- Seals the plastic encoder cap on a robot's large servo motors against coolant splashes.
- Datum: the centre of the motor's end face, an octagon 170 mm across flats.
- The cap's edge follows that octagon and is 3 mm wide. Its outer side may carry a small gate mark.
- Four Ø8 stand-offs on Ø155, toward every second flat, hold the cap 2 mm above the face. Round them the cap has Ø15 bosses.
- A Ø15 socket post stands 70 mm from the centre, toward one of the other flats, and must stay free.
- The cap comes off now and then for service, by hand.
- 6,000 a year.

The gap is fixed at 2 mm, so 3 mm of closed-cell foam is squeezed by a third. That closes it without loading the plastic cap much, and closed cells don't soak up coolant.

The outline is the motor's octagon, set back by 0.4 mm on every side to stay clear of the gate mark. At its narrowest, in the middle of the four flats between the stand-offs, the rim is 5.6 mm wide, more than the cap's 3 mm edge, so a slightly shifted gasket still seals. It can't be much wider, because its inner edge passes the socket post with 1.5 mm to spare.

At the four stand-offs the window cuts across the corners. Foam then surrounds each Ø8 hole, 4.5 mm inside and about 3 mm outside, under the cap's bosses. The stand-offs locate the gasket, so it needs no glue and can be changed with the cap. A steel-rule die cuts outline, window and holes in one stroke.

The part in CadQuery (millimetres):

```python
"""Large gasket."""

import math
import cadquery as cq


def polar(radius, angle):
    return radius * math.cos(math.radians(angle)), radius * math.sin(math.radians(angle))


def bolt_circle(d, count):
    return [polar(d / 2, (k + 0.5) * 360 / count) for k in range(count)]


flange = 174
flats = flange - 4
cap_holes = bolt_circle(flats - 15, 4)

GASKET_T, STAND_OFF_D = 3, 8  # the cap is screwed down on four stand-offs
GASKET_INSET = 0.4  # its edge stays behind the cap's skirt, clear of the gate

far = flats / 2 - 6
near = sum(cap_holes[0]) - 12 - far

edge = bolt_circle((flats - 2 * GASKET_INSET) / math.cos(math.pi / 8), 8)
window = [(far, near), (near, far), (-near, far), (-far, near), (-far, -near), (-near, -far), (near, -far), (far, -near)]

opening = cq.Workplane("XY").polyline(window).close().extrude(GASKET_T).edges("|Z").fillet(3)

gasket = (
    cq.Workplane("XY")
    .polyline(edge)
    .close()
    .extrude(GASKET_T)
    .edges("|Z")
    .fillet(9 - GASKET_INSET)
    .cut(opening)
)

holes = cq.Workplane("XY").pushPoints(cap_holes).circle(STAND_OFF_D / 2).extrude(GASKET_T)

result = gasket.cut(holes)
```
